This is the grooved wheel of a rope block, for 24 mm fibre rope that swells to 26 mm. It is seen from outside and has to suit a ship of about 1900. Mass: 0.4 kg at most without its bearing.

All radii are from the pin's axis.

- Slot between the boards: 32 mm. Total side play 1 to 2 mm, with about 1.1 mm of swelling to absorb.
- Fixed wood stands at 66 mm radius on the tail side.
- Groove bottom at 48 mm radius or more, to spare the rope. The rope's outer side must stay within 84 mm.
- Bearing: a 34.6 mm sleeve with a 60 × 4 mm flange on one face, and a 60 × 3 mm ring on the other. Both finish flush, joined by three 4 mm rivets on a 24 mm radius and bedded in epoxy.
- Load: 8.56 kN from the rope, twice that at proof, while turning.
- Salt water; 600 a year.

Looks rule out plastic and the mass limit rules out solid metal. Solid lignum vitae gives about 0.35 kg. A disc is routed from flat-sawn plank, then turned and drilled.

The groove bottom lies at 55 mm radius, so a 24 mm rope reaches 79 mm, inside the 84 mm limit. The groove is 7 mm deep with a 14 mm radius, which seats the swollen rope. That puts the rim at 62 mm, 4 mm clear of the fixed wood. Thickness is 30.5 mm: the 1.5 mm of play exceeds the expected swelling.

The bore is 35 mm, 0.4 mm over the sleeve, so the bearing can be turned until its rivets enter. Recesses of 60.7 mm, 4 and 3 mm deep, sink flange and ring flush. They also help to carry the load: with the sleeve they offer about 1,240 mm², so the wood sees 7 MPa, and 14 MPa at proof.

That is too much for acacia. As the sheave turns, the load meets the grain at every angle, and across the grain acacia starts to crush at about 12 MPa dry and 8 MPa wet. Lignum vitae, the usual wood for sheaves in 1900, takes about 20 MPa across the grain. It swells more than acacia: quarter-sawn, by about 1.4 mm over this thickness, which would take up nearly all the play. The planks are therefore flat-sawn, which keeps the swelling to about 0.9 mm. The larger swelling, about 4.6%, then lies across the disc. It takes the rim to 64.9 mm, still clear of the fixed wood, and a swollen rope to 83.5 mm. In a groove only 6 mm deep that rope would reach 84.6 mm, past the limit.

Lignum vitae is oily, so the bore and recesses are wiped with acetone just before the bearing is bedded, or the epoxy would hold poorly. It is listed under CITES, so it must be bought with papers.

The model, in FreeCAD:

```python
"""Sheave of flat-sawn lignum vitae."""

import FreeCAD as App
import Part
from FreeCAD import Vector

SHEAVE_D, SHEAVE_T, RIM_BREAK = 124, 30.5, 0.6
ROPE_R, ROPE_DEPTH = 14, 7
BUSH_D = 35
FLANGE_D, FLANGE_T, BACK_PLATE_T, FLANGE_PLAY = 60, 4, 3, 0.7
BUSH_RIVET_HOLE = 4.2
BUSH_RIVET_R = 24
BUSH_RIVETS = 3

rope_groove = Part.makeTorus(SHEAVE_D / 2 - ROPE_DEPTH + ROPE_R, ROPE_R)

bottom = Vector(0, 0, -SHEAVE_T / 2)
sheave = Part.makeCylinder(SHEAVE_D / 2, SHEAVE_T, bottom)
rims = [e for e in sheave.Edges if isinstance(e.Curve, Part.Circle)]
sheave = sheave.makeChamfer(RIM_BREAK, rims)

recess_r = (FLANGE_D + FLANGE_PLAY) / 2
bush_bore = Part.makeCylinder(BUSH_D / 2, SHEAVE_T, bottom)
flange_recess = Part.makeCylinder(
    recess_r, FLANGE_T, Vector(0, 0, SHEAVE_T / 2 - FLANGE_T)
)
back_plate_recess = Part.makeCylinder(recess_r, BACK_PLATE_T, bottom)

rivet_hole = Part.makeCylinder(
    BUSH_RIVET_HOLE / 2, SHEAVE_T, bottom + Vector(BUSH_RIVET_R, 0, 0)
)
rivet_holes = [
    rivet_hole.rotated(Vector(0, 0, 0), Vector(0, 0, 1), i * 360 / BUSH_RIVETS)
    for i in range(BUSH_RIVETS)
]

for tool in [rope_groove, bush_bore, flange_recess, back_plate_recess] + rivet_holes:
    sheave = sheave.cut(tool)

result = sheave.removeSplitter()
Part.show(result)
```
